A toy's arm is swung by a link, and this part passes the motion on but must let a forced arm slip at 60 to 90 mN m and pick it up again, dry, without damage. It turns on a fixed 4.6 mm post, on whose end a screw with a 6.4 mm washer head keeps it; from that end, the link's eye (4.75 mm bore, 8 mm off the axis, pulling with up to 17 N) lies 1.5 to 4 mm inboard and a sliding leg bar begins 4.4 mm inboard. Outboard, the arm ends in a round spigot 10 mm across, from 2.2 mm to a flange at 5.9 mm, with two opposite V notches 0.5 mm deep whose flanks rise at 40 degrees, set square to the lever. Stops hold the arm to 3 degrees beyond its swing at each end. 200,000 of this part are needed a year, for left and right arms alike.

Slipping and catching again calls for a spring, and I mould it into the lever. Acetal suits this, since it bends often without tiring and slides dry.

The outboard side is a socket of about 10.2 mm that centres the spigot. Through gaps in its wall reach two pawls, one for each notch. Each is an arc 1.1 mm thick at 8 mm radius, with about 9.4 mm free from its root to its nose. To slip, a nose lifts 0.55 mm, which strains the arc by 1.5 × 1.1 × 0.55 / 9.4² = 1%.

Inboard, a hub 7.2 mm across lengthens the bearing on the post to 4.1 mm. Beside it stands a 4.6 mm pin for the link's eye, 8 mm off the axis. The floor between hub and socket is 1.2 mm thick and takes the washer head. The pawls mirror each other about the lever, so one piece serves both arms.

The model, in CadQuery:

```python
"""Shoulder lever."""

from math import cos, radians, sin, tan
import cadquery as cq

LEAD_IN = 0.4  # chamfer of bores and pins that go together
PIN_D = 4.6
LINK_X = (21.4, 23.9)
LEVER_R, LEVER_HUB_D, LEVER_X = 8, 7.2, (21.2, 24.1, 25.3, 30.9)  # z of the hub's end, of the floor's two faces and of the socket's rim
PAWL_R, PAWL_T, PAWL_W, PAWL_LIFT, PAWL_RAMP = 8, 1.1, 2.4, 0.55, 40  # two pawls let the arm click out at about 0.06 N m
SPIGOT_D = 10
UP, DOWN = 1, -1


def polar(r, angle):
    return r * cos(radians(angle)), r * sin(radians(angle))


NOTCH_R = SPIGOT_D / 2 - PAWL_LIFT - 0.1


def peg(at, way, d, length, draft=1.0):
    """A round post or core pin: d across at its start, narrowing by the draft."""
    tip = d / 2 - length * tan(radians(draft))
    return cq.Solid.makeCone(d / 2, tip, length, cq.Vector(*at), cq.Vector(0, 0, way))


def rounded(at, w, h, r):
    wire = cq.Workplane("XY", origin=at).rect(w, h).val()
    return wire.fillet2D(r, wire.Vertices()) if r else wire


def block(at, w, h, length, draft=1.0, r=0.0):
    """A rib, pad or window, w along x by h at its start, narrowing by the draft."""
    x, y, z = at
    lean = length * tan(radians(draft))
    end = rounded((x, y, z + length), w - 2 * lean, h - 2 * lean, r and r - lean)
    return cq.Solid.makeLoft([rounded(at, w, h, r), end], True)


def turned(profile, at, way):
    """A profile of (radius, along the axis), turned all round."""
    plane = cq.Plane(origin=at, xDir=(1, 0, 0), normal=(0, -way, 0))
    return cq.Workplane(plane).polyline(profile).close().revolve(360, (0, 0), (0, 1))


def stud(at, way, d, length, draft=0.6, lead=LEAD_IN):
    """A peg with a lead-in at its tip."""
    tip = d / 2 - length * tan(radians(draft))
    return turned([(0, 0), (d / 2, 0), (tip, length - lead), (tip - lead, length), (0, length)], at, way)


def bore(at, way, d, length, draft=0.0, lead=LEAD_IN):
    """A core pin that leaves a lead-in at the hole's mouth."""
    end = d / 2 - length * tan(radians(draft))
    return turned([(0, 0), (d / 2 + lead, 0), (d / 2, lead), (end, length), (0, length)], at, way)


def vee(tip, half, z, length):
    """A pawl's nose that points at the axis: tip is the radius at which its flanks meet, half its half width."""
    flank, flat = tan(radians(PAWL_RAMP)), 0.15
    points = [(flat, tip + flat * flank), (half, tip + half * flank), (half, PAWL_R)]
    points += [(-x, y) for x, y in points[::-1]]
    return cq.Workplane("XY", origin=(0, 0, z)).polyline(points).close().extrude(length)


def pawl_arm(z, thick):
    """The section of a pawl's spring, from the lever's root to its nose."""
    inner, outer = PAWL_R - thick / 2, PAWL_R + thick / 2
    return (
        cq.Workplane("XY", origin=(0, 0, z))
        .moveTo(*polar(inner, 18))
        .threePointArc(polar(inner, 60), polar(inner, 100))
        .lineTo(*polar(outer, 100))
        .threePointArc(polar(outer, 60), polar(outer, 18))
        .close()
        .val()
    )


def make_shoulder_lever():
    """It turns on a fixed post, whose end is at z = 25.4; z runs outboard. Its socket centres the arm, and two sprung pawls drive it.
    A forced arm clicks out and slips as far as its stops, against which the next stroke clicks it in again."""
    a, b, c, d = LEVER_X
    socket = SPIGOT_D + 0.2
    lever = (
        cq.Workplane(obj=peg((0, 0, b), DOWN, LEVER_HUB_D, b - a, 0.6))
        .union(peg((0, 0, b), UP, socket + 2.6, d - b, 0.6))
        .union(block((LEVER_R + 0.3, 0, b), 5.6, PIN_D + 1.6, d - b, 0.6, 1.5))
        .union(stud((LEVER_R, 0, b), DOWN, PIN_D, b - LINK_X[0], lead=0.3))
        .cut(bore((0, 0, d), DOWN, socket + 0.1, d - c, 0.5))
        .cut(bore((0, 0, a), UP, PIN_D + 0.2, c - a, 0.5))
        .cut(block((LEVER_R + 0.5, 0, c + 0.3), 2.4, PIN_D - 1.4, d - c, -0.6, 0.6))
        .cut(peg((LEVER_R + 0.3, 0, c + 0.3), DOWN, 1.8, 2.8))
    )

    window = cq.Workplane(obj=block((0, LEVER_HUB_D / 2 + 2.05, b), PAWL_W + 2.2, 4, d - b, -0.6))
    arm = cq.Solid.makeLoft([pawl_arm(b, PAWL_T + 0.06), pawl_arm(d, PAWL_T - 0.06)], True)
    pawl = cq.Workplane(obj=arm).union(vee(NOTCH_R - 0.04, PAWL_W / 2, b, d - b))
    return (
        lever.cut(window)
        .cut(window.mirror("XZ"))
        .union(pawl)
        .union(pawl.mirror("XZ"))
    )


result = make_shoulder_lever()
```
